At one end of a robot's pallet conveyor nothing is loaded or unloaded, and that end needs a guard across it. It must keep fingers out of the last roller, an 80 mm tube. Take the roller's axis as the datum. Two steel lugs offer M6 threads at 42 mm below it and 510 mm either side of the middle, and their front faces lie 86.6 mm ahead of it. The side housings stand 1,100 mm apart and end 91.6 mm ahead.

Pallets run 40 mm above the axis and may overhang the guard, so it must stay below them. When the conveyor is lowered, 25 mm must remain over the robot's base, so nothing may hang more than 118 mm below the axis. People will lean on it with up to 500 N. One hundred a year.

The guard is long, light and bent mostly by people leaning on it, so a folded channel suits: an upright face with a flange turned in at top and bottom. I make it from 2 mm DC01, laser cut, bent and powder coated.

The face is 138 mm high and lies against the lugs. The top stands 35 mm above the axis, so a pallet passes 5 mm over it. The upper flange is 59 mm deep and ends about 4 mm from the roller's surface, too little for a finger to be drawn in. The lower flange is 50 mm deep and lies 103 mm below the axis, inside the limit.

With 500 N at mid-span between screws 1,020 mm apart, the moment is 128 Nm. The channel's section modulus in that direction is about 3,030 mm³, so the stress is 42 MPa.

At 1,094 mm long it leaves 3 mm to each housing. Two 7 mm holes take the M6 screws from the front, so it comes off without touching anything else.

The model, in build123d:

```python
"""Blue beam. Its upper flange ends 4 mm from the last roller, so that no finger is drawn in.

X runs forward and Y sideways from the robot's middle, Z up from the floor; the roller's axis lies at X 633.4, Z 405.
"""

from math import radians, sin, tan
from build123d import *

SKIN = 2
DECK_TOP = 158
RAISED = 92
SADDLE_Z, SADDLE_H, CROSS_RISE = DECK_TOP + RAISED, 50, 30
TOP_Z = SADDLE_Z + SADDLE_H - CROSS_RISE
BOX_Y = (550, 660)
BEAM_X, BEAM_Z, BEAM_SCREW = 722, (TOP_Z + 32, TOP_Z + 170), (510, TOP_Z + 93)
UP = (0, 0, 1)
FORE = (1, 0, 0)
LEFT = (0, 1, 0)
CUT = Mode.SUBTRACT
SIDES = (1, -1)


def plane(axis, level):
    """Sketch plane square to an axis; its coordinates are (y, z), (x, z) or (x, y)."""
    return {"X": Plane.YZ.offset(level), "Y": Plane.XZ.offset(-level), "Z": Plane.XY.offset(level)}[axis]


def outline(corners):
    """A face through corners (u, v) or (u, v, radius)."""
    spots, ends = [Vector(c[0], c[1]) for c in corners], []
    for k, (corner, here) in enumerate(zip(corners, spots)):
        if len(corner) < 3 or not corner[2]:
            ends.append((here, None, here))
            continue
        back, on = (spots[k - 1] - here).normalized(), (spots[(k + 1) % len(spots)] - here).normalized()
        half = radians(back.get_angle(on)) / 2
        reach, gap = corner[2] / tan(half), corner[2] / sin(half) - corner[2]
        ends.append((here + back * reach, here + (back + on).normalized() * gap, here + on * reach))
    edges = []
    for (start, middle, end), following in zip(ends, ends[1:] + ends[:1]):
        if middle is not None:
            edges.append(Edge.make_three_point_arc(start, middle, end))
        if (following[0] - end).length > 1e-6:
            edges.append(Edge.make_line(end, following[0]))
    return Face(Wire(edges))


def inset(corners, by, closed=True):
    """The same corners moved to the left of their path, with radii to suit."""
    spots, moved = [Vector(c[0], c[1]) for c in corners], []
    for k, (corner, here) in enumerate(zip(corners, spots)):
        come, go = (here - spots[k - 1]).normalized(), (spots[(k + 1) % len(spots)] - here).normalized()
        if not closed:
            come, go = go if k == 0 else come, come if k == len(spots) - 1 else go
        shift = Vector(-come.Y - go.Y, come.X + go.X) * (by / (1 + come.dot(go)))
        radius = max(corner[2] - by * (1 if come.cross(go).Z > 0 else -1), 0.5) if len(corner) > 2 and corner[2] else 0
        moved.append((here.X + shift.X, here.Y + shift.Y, radius))
    return moved


def folded(path, thickness):
    """Section of bent sheet that lies to the left of a path."""
    return path + inset(path, thickness, closed=False)[::-1]


def around(middle, half):
    return (middle - half, middle + half)


def slab(corners, axis, reach, mode=Mode.ADD, at=((0, 0),)):
    """Extrudes an outline along an axis, once at each place."""
    low, high = sorted(reach)
    faces = [plane(axis, low) * Pos(*spot) * outline(corners) for spot in at]
    extrude(faces, high - low, dir={"X": FORE, "Y": LEFT, "Z": UP}[axis], mode=mode)


def rounds(diameter, axis, reach, at=((0, 0),), mode=Mode.ADD):
    with Locations(*[plane(axis, sum(reach) / 2).location * Pos(*spot) for spot in at]):
        Cylinder(diameter / 2, abs(reach[1] - reach[0]), mode=mode)


def holes(diameter, axis, reach, at=((0, 0),)):
    rounds(diameter, axis, reach, at, CUT)


low, top = BEAM_Z
with BuildPart() as beam:
    slab(folded([(BEAM_X - 50, low), (BEAM_X, low, 2 * SKIN), (BEAM_X, top, 2 * SKIN), (BEAM_X - 59, top)], SKIN), "Y", around(0, BOX_Y[0] - 3))
    holes(7, "X", (BEAM_X - SKIN, BEAM_X), [(s * BEAM_SCREW[0], BEAM_SCREW[1]) for s in SIDES])

result = beam.part
```
